- What it does: holds the upper part of a sweeper's side panel to the body. Screws hold the lower edge.
- Panel: 3 mm ABS. Its back stands 11 mm off the body's wall. No fixing may show on its face.
- Body: 6 mm plastic wall with a 12 mm hole, in which sits a ribbed rubber socket for an 8 mm stud. The socket's flange lies on the inner side.
- Use: the panel is pulled off by hand for service and pushed back on. Allow for 200 N on two studs, 100 N each, straight outward.
- Indoors, dry.
- Needed: 2,400 a year.

With nothing allowed on the panel's face, the stud has to be bonded to its back. Acrylic can be solvent-cemented to ABS, so I turn the stud from acrylic rod and part it off. Turning leaves stress in the acrylic, and the solvent would craze it there, so the studs are annealed before they are cemented: 5 hours at 80 °C, then slow cooling in the oven.

The head is 20 mm across, which gives 314 mm² of joint. A pull of 100 N loads it with only 0.3 MPa. The head fills the space between wall and panel: it ends 11 mm from the wall, where the panel's back lies, and its shoulder stays 0.1 mm clear of the wall.

The shank is 8 mm for the socket and reaches 9 mm in, through the 6 mm wall and beyond it. Its tip tapers to 6.4 mm over 1.5 mm, so that it finds the rubber when the panel is pushed on blind.

CAD program (CadQuery, mm):

```python
"""Panel stud."""

import cadquery as cq

SKIRT_OUT = 4
SWELL = 10
PANEL_T = 3
PANEL_OUT = SKIRT_OUT + SWELL
STUD_D = 8

STUD_PROFILE = [
    (0, -9),
    (STUD_D / 2 - 0.8, -9),
    (STUD_D / 2, -7.5),
    (STUD_D / 2, 0.1),
    (10, 0.1),
    (10, PANEL_OUT - PANEL_T),
    (0, PANEL_OUT - PANEL_T),
]

result = (
    cq.Workplane("XZ")
    .polyline(STUD_PROFILE)
    .close()
    .revolve(360, (0, 0, 0), (0, 1, 0))
)
```
